To keep a serving robot from driving down a stair, an infrared sensor looks at the floor ahead, and this part holds it. It stands on a 4 mm aluminium deck with two M3 threads, 12 mm apart across the line of sight. The sensor is 20 mm wide, 24 mm high, 12 mm thick and weighs 8 g, with a single M3 thread in the middle of its back. The middle of that back belongs 81 mm above the deck and 30 mm ahead of the threads, about 324 mm above the floor, facing 35° below the horizontal. The robot rolls over tile joints all day. Each robot has two, so 200 a year.

Aim matters here, not load. From 324 mm up at 35°, one degree of error moves the spot on the floor by about 17 mm, so the angle should come from a bend and not from adjustment.

I cut a 24 mm wide strip of 2 mm aluminium and bend it twice: a 30 mm foot, a 66 mm upright, and a 32 mm head that leans forward by 35°. The strip is a little wider than the sensor, which lies wholly on the head. One screw is enough, because if the sensor twists on it, it turns about its own line of sight and the spot stays put.

The foot points backward and the head leans the other way, so a driver reaches both foot screws straight from above. The two foot holes are 3.4 mm and set the bracket's direction.

The model, in CadQuery:

```python
"""Drop bracket. Holds a drop sensor, looking ahead and down. z = 0 is the deck's top, -y points ahead, and the deck's threads lie at y = 20."""

import math
import cadquery as cq

CLEAR = {3: 3.4, 4: 4.5, 5: 5.5, 6: 6.6, 8: 9}
THIN = 2
DROP_SENSOR = (20, 24, 12)
DROP_TILT = 35
DROP_BRACKET, DROP_HEAD, DROP_SCREWS = (24, 30, 66), 32, [(-6, 20), (6, 20)]  # width, foot and height; the tilted head


def sin(angle):
    return math.sin(math.radians(angle))


def cos(angle):
    return math.cos(math.radians(angle))


def edges_at(*points):
    """The edges whose middles lie at two points (y, z) of the section."""
    a, b = [cq.selectors.NearestToPointSelector((0, y, z)) for y, z in points]
    return a + b


width, foot, height = DROP_BRACKET
tip = (-DROP_HEAD * sin(DROP_TILT), height + DROP_HEAD * cos(DROP_TILT))
back_bend = (THIN, height + THIN * math.tan(math.radians(DROP_TILT / 2)))

DROP_SEAT = cq.Workplane(
    cq.Plane(
        origin=(
            0,
            -(DROP_HEAD - DROP_SENSOR[1] / 2 - 2) * sin(DROP_TILT),
            height + (DROP_HEAD - DROP_SENSOR[1] / 2 - 2) * cos(DROP_TILT),
        ),
        xDir=(1, 0, 0),
        normal=(0, -cos(DROP_TILT), -sin(DROP_TILT)),
    )
)

# The bent sheet. Inside radius: one thickness.
bracket = (
    cq.Workplane("YZ")
    .polyline([
        tip,
        (0, height),
        (0, 0),
        (foot, 0),
        (foot, THIN),
        (THIN, THIN),
        back_bend,
        (tip[0] + THIN * cos(DROP_TILT), tip[1] + THIN * sin(DROP_TILT)),
    ])
    .close()
    .extrude(width / 2, both=True)
)
bracket = bracket.edges(edges_at((0, height), (THIN, THIN))).fillet(THIN)
bracket = bracket.edges(edges_at((0, 0), back_bend)).fillet(2 * THIN)

bracket = (
    bracket.copyWorkplane(cq.Workplane("XY", origin=(0, 0, THIN)))
    .pushPoints(DROP_SCREWS)
    .hole(CLEAR[3])
    .copyWorkplane(DROP_SEAT)
    .pushPoints([(0, 0)])
    .hole(CLEAR[3])
)

result = bracket
```
